A drone motor stands on this plate, and the plate is clamped to the top of an arm's tip. Take the motor axis as datum, x outward along the arm, y across it.

- The arm is 14 mm thick, varying by 0.2. Its seat is a recess 49 mm long, centred on the axis and 3 mm deep. The arm rises again at both ends and stops at x 26. Down each flank of the tip run two grooves, 7.4 mm wide and 3.9 mm deep, at x ±6.7. They take the heads of the motor screws, which stand out under the plate.
- Motor: up to 37 mm across, four M3 screws on a 19 mm circle at 45° to the arm, a 6 mm shaft end in the middle.
- A matching plate under the arm has M3 threads at (±20, ±9) and (0, −26). The last also holds a brace.
- Thrust: design for 45 N upward.
- The motor is fitted before the plate goes on the arm.
- 800 a year.

Thrust is easily carried. With 45 N in the middle of a 40 mm span, the moment is 450 N mm. The section through the bore has about 49 mm³, so the stress is 9 MPa. The recess is 3 mm deep, and 3 mm carbon sheet fills it flush.

Location matters more. Each end has a notch that fits between the arm's shoulder and lip with 0.3 mm of play in all, which locates the plate lengthwise. Across the arm the clamp screws locate it, 0.5 mm from each flank. The notches are wider than the arm, which keeps their 1.2 mm corner radii clear of it.

The clamp holes straddle the arm. With 5.7 mm screw heads they leave 38 mm for the motor. On one side the outline runs out to a rounded point round the brace screw. An 8 mm bore clears the shaft end. All the screw holes are 3.2 mm, so holes and outline are routed in one set-up.

The part in build123d (millimetres):

```python
"""Motor plate."""

from build123d import *

THIN_SHEET = 3  # thickness of the plate
PLAY = 0.3  # of the plate lengthwise, between the arm's shoulder and lip
ARM_PLAY = 0.4  # across an arm, whose sheet varies by 0.2
RELIEF_R = 1.2  # inside corners of the plates, for a 2 mm cutter
M3_CLEAR = 3.2
CORNERS = [(1, -1), (1, 1), (-1, -1), (-1, 1)]
ARM_T = 14
SEAT_HALF, LIP = 24.5, 1.5  # recess for a motor plate, and the lip beyond it
MOTOR_PCD, MOTOR_BORE = 19, 8  # four M3 on a 19 mm circle, the seat of 28xx and 31xx outrunners
CLAMP_X, CLAMP_Y = 20, 9  # screw heads of 5.7 leave 38 for the motor
BRACE_SCREW_Y = -26
PLATE_END, PLATE_EDGE, PLATE_CORNER_R = SEAT_HALF + LIP, 14.5, 4.5
SCALLOP_PITCH, SCALLOP_DEPTH, SCALLOP_R = 14, 1.8, 10
PLATE_SHOULDER = (PLATE_END, -15, 7)
PLATE_FLANK = (11, -23, 25)
PLATE_POINT = (0, -33, 6)


def mirrored(half):
    """The corners of a whole outline from those right of its centre line."""
    return half + [(-c[0], *c[1:]) for c in reversed(half) if c[0]]


def outline(corners):
    """A face through corners (x, y) or (x, y, radius)."""
    with BuildSketch(mode=Mode.PRIVATE) as face:
        with BuildLine():
            FilletPolyline([c[:2] for c in corners], radius=[c[2] if len(c) > 2 else 0 for c in corners], close=True)
        make_face()
    return face.sketch


MOTOR_PLATE_SCREWS = [(sx * CLAMP_X, sy * CLAMP_Y) for sx, sy in CORNERS] + [(0, BRACE_SCREW_Y)]


def motor_plate_plan():
    """A plate takes its motor on the bench, then lies in a recess of the arm tip; a notch in each end keys it to the shoulder and the lip."""
    seat, notch = SEAT_HALF - PLAY / 2, (ARM_T + ARM_PLAY) / 2 + RELIEF_R
    trough = PLATE_EDGE - SCALLOP_DEPTH
    with BuildSketch(mode=Mode.PRIVATE) as plan:
        add(outline(mirrored([
            PLATE_POINT, PLATE_FLANK, PLATE_SHOULDER,
            (PLATE_END, -notch, 0.3), (seat, -notch, RELIEF_R), (seat, notch, RELIEF_R), (PLATE_END, notch, 0.3),
            (PLATE_END, PLATE_EDGE + 0.5, PLATE_CORNER_R), (SCALLOP_PITCH, trough, SCALLOP_R),
            (SCALLOP_PITCH / 2, PLATE_EDGE, SCALLOP_R), (0, trough, SCALLOP_R)])))
        Circle(MOTOR_BORE / 2, mode=Mode.SUBTRACT)
        with PolarLocations(MOTOR_PCD / 2, 4, start_angle=45):
            Circle(M3_CLEAR / 2, mode=Mode.SUBTRACT)
    return plan.sketch


with BuildPart() as plate:
    extrude(motor_plate_plan(), amount=THIN_SHEET, dir=(0, 0, 1))
    with Locations(MOTOR_PLATE_SCREWS):
        Hole(M3_CLEAR / 2)

result = plate.part
```
